Background: a motor's holding brake clamps a lined disc between an armature and a fixed plate. This is the disc that carries the linings and passes their torque to the shaft.

- Hub: external involute spline, module 2, 32 teeth, 20°, 68 mm over the tips and 59 mm at the roots. The disc must slide on it.
- All play at the spline adds to the shaft's rocking; keep it to 0.15 mm at the pitch circle.
- Linings: two rings, 96 to 124 mm, 2.5 mm thick, bonded one to each side.
- Three posts stand round the disc; their inner sides touch a circle of 126 mm.
- Disc and linings together: about 9 mm thick, with the glue. The disc's thickness enters a 0.3 mm air gap and may vary by 0.01 mm.
- Torque: 59 N m at the linings' least friction, 0.3; the spline must also bear what they pass when they grip harder. Damp air, and friction dust.
- 3000 a year.

Rust in the spline would keep the disc from sliding free, so it is 430 stainless. The outline is laser-cut from sheet, the spline is broached, and both faces are ground, because the thickness of 3.8 mm sets part of the air gap.

The outside is 124 mm, as large as the linings, and clears the posts by 1 mm. With both linings the pack comes to about 8.9 mm.

The internal teeth reach in to 61 mm and out to 68.6 mm, so they clear the hub's roots and tips and bear on their flanks alone. The play is 0.15 mm at the 64 mm pitch circle, or 0.27° of rocking.

The linings pass 59 N m at a friction of 0.3. Should they grip at 0.5, a high value for brake linings, they pass 59 x 0.5 / 0.3 = 98 N m, and the flanks carry 98 / 0.032 = 3.06 kN. Over 32 teeth, 3.5 mm high and 3.8 mm wide, that is 7.2 MPa. If only a quarter of the teeth touch, it is 29 MPa, still far below the 200 MPa or so at which 430 yields.

CAD program (CadQuery, mm):

```python
"""Brake disc."""

import math
import cadquery as cq

DISC_D = 124
DISC_T = 3.8
SPLINE_M = 2
SPLINE_TEETH = 32
SPLINE_PLAY = 0.15


def polar(r, angle):
    return r * math.cos(math.radians(angle)), r * math.sin(math.radians(angle))


def spline_outline(root, tip, play):
    """Involute teeth, 20 degrees, from root to tip radius; play thickens them, as they are cut out of the disc to take the hub's teeth."""
    pitch, angle = SPLINE_M * SPLINE_TEETH / 2, math.radians(20)
    base = pitch * math.cos(angle)

    def flank(r, side, middle):
        roll = math.acos(min(base / r, 1))
        half = (math.pi * SPLINE_M / 2 + play) / (2 * pitch) + math.tan(angle) - angle - math.tan(roll) + roll
        return polar(r, middle + side * math.degrees(half))

    outline = cq.Workplane("XY").moveTo(*flank(root, -1, 0))
    for k in range(SPLINE_TEETH):
        middle, step = k * 360 / SPLINE_TEETH, 360 / SPLINE_TEETH
        outline = (
            outline
            .threePointArc(flank(pitch, -1, middle), flank(tip, -1, middle))
            .lineTo(*flank(tip, 1, middle))
            .threePointArc(flank(pitch, 1, middle), flank(root, 1, middle))
            .lineTo(*flank(root, -1, middle + step))
        )
    return outline.close()


SPLINE_R = SPLINE_M * SPLINE_TEETH / 2

spline = spline_outline(SPLINE_R - 0.75 * SPLINE_M, SPLINE_R + 1.15 * SPLINE_M, SPLINE_PLAY).extrude(DISC_T)

result = cq.Workplane("XY").circle(DISC_D / 2).extrude(DISC_T).cut(spline)
```
